Two of these close on each other to make an underwater gripper, which must open to at least 60 mm at the tips when each swings out by 23°. Each turns on a bronze bush, 10 mm outside, whose axis lies 16 mm from the gripper's centreline. A 6 mm pin, 28 mm behind that axis and 15° outward from straight back when the gripper is shut, takes up to 1.7 kN from the links, nearly square to this lever. The room between the spacers on the bush is 8.6 mm. Bush and pin are both to be held tight in the part. It will bite on rusty steel and stone in fresh water, and 24 are needed a year.

The shape is flat and the number small, so each jaw is laser cut from 8 mm stainless 316, which leaves 0.6 mm of end room. Only the two holes need accuracy: 10 mm for the bush and 6 mm for the pin, both drilled and reamed for a press fit.

The finger reaches 90 mm past the pivot. At 23° its tip stands 36 mm off the centreline, so a pair opens to 73 mm. Four notches, 3 mm deep at 6 mm pitch, leave teeth that meet on the centreline, and a hollow palm behind them takes round things.

With 1.7 kN on the pin, the outermost tooth bites with about 520 N. The finger is most stressed about 30 mm from the pivot, where it is 14.6 mm wide: 520 × 59.5/(8 × 14.6²/6) = 109 MPa, about half of yield. The heel is 14 mm wide and sees more, where it leaves the boss 20.9 mm from the pin: 1700 × 20.9/(8 × 14²/6) = 136 MPa, about two thirds of yield. A 10 mm radius boss leaves 5 mm round the bush.

CAD program (FreeCAD, mm):

```python
"""Jaw. About its pivot, drawn shut: the finger points along +y and its teeth end on x = -PIVOT[0]."""

import math
import FreeCAD as App
import Part
from FreeCAD import Vector

FINGER_T = 8
LINK_R = 6
PIN_D = 6
JAW_BUSH_D = 10
JAW_BOSS_R = 10
PIVOT = (16, 170)
LEVER = 28
LEVER_SHUT = 15
FINGER_L = 90


def polar(radius, angle):
    return Vector(radius * math.cos(math.radians(angle)), radius * math.sin(math.radians(angle)), 0)


HEEL = polar(LEVER, LEVER_SHUT - 90)
TEETH, TOOTH_L, TOOTH_H, PALM = 4, 6, 3, 2

face, root = -PIVOT[0], FINGER_L - TEETH * TOOTH_L
teeth = [Vector(*point) for k in range(TEETH) for point in ((face + TOOTH_H, FINGER_L - (k + 0.5) * TOOTH_L - 1, 0), (face, FINGER_L - (k + 1) * TOOTH_L, 0), (face, FINGER_L - (k + 1) * TOOTH_L - 1, 0))]

tip = Vector(face + 9, FINGER_L, 0)
palm_end = Vector(-LINK_R - 2, 10, 0)
boss_side = Vector(JAW_BOSS_R, 0, 0)
edges = Part.makePolygon([tip, Vector(face, FINGER_L, 0), Vector(face, FINGER_L - 1, 0)] + teeth).Edges
edges.append(Part.Arc(teeth[-1], Vector(PALM, 0.6 * root, 0), palm_end).toShape())
edges += Part.makePolygon([palm_end, Vector(-LINK_R - 2, 0, 0), boss_side]).Edges
edges.append(Part.Arc(boss_side, Vector(PALM + 14, 0.65 * root, 0), tip).toShape())
finger = Part.Face(Part.Wire(edges)).extrude(Vector(0, 0, FINGER_T))

boss = Part.makeCylinder(JAW_BOSS_R, FINGER_T)

# The lever runs from the pivot to a round end about the heel pin
side = polar(LINK_R + 1, LEVER_SHUT)
heel_end = polar(LEVER + LINK_R + 1, LEVER_SHUT - 90)
lever_wire = Part.Wire([
    Part.LineSegment(side * -1, side).toShape(),
    Part.LineSegment(side, HEEL + side).toShape(),
    Part.Arc(HEEL + side, heel_end, HEEL - side).toShape(),
    Part.LineSegment(HEEL - side, side * -1).toShape(),
])
lever = Part.Face(lever_wire).extrude(Vector(0, 0, FINGER_T))

jaw = finger.multiFuse([boss, lever]).removeSplitter()
jaw = jaw.cut(Part.makeCylinder(JAW_BUSH_D / 2, FINGER_T))
jaw = jaw.cut(Part.makeCylinder(PIN_D / 2, FINGER_T, HEEL))

result = jaw
Part.show(result)
```
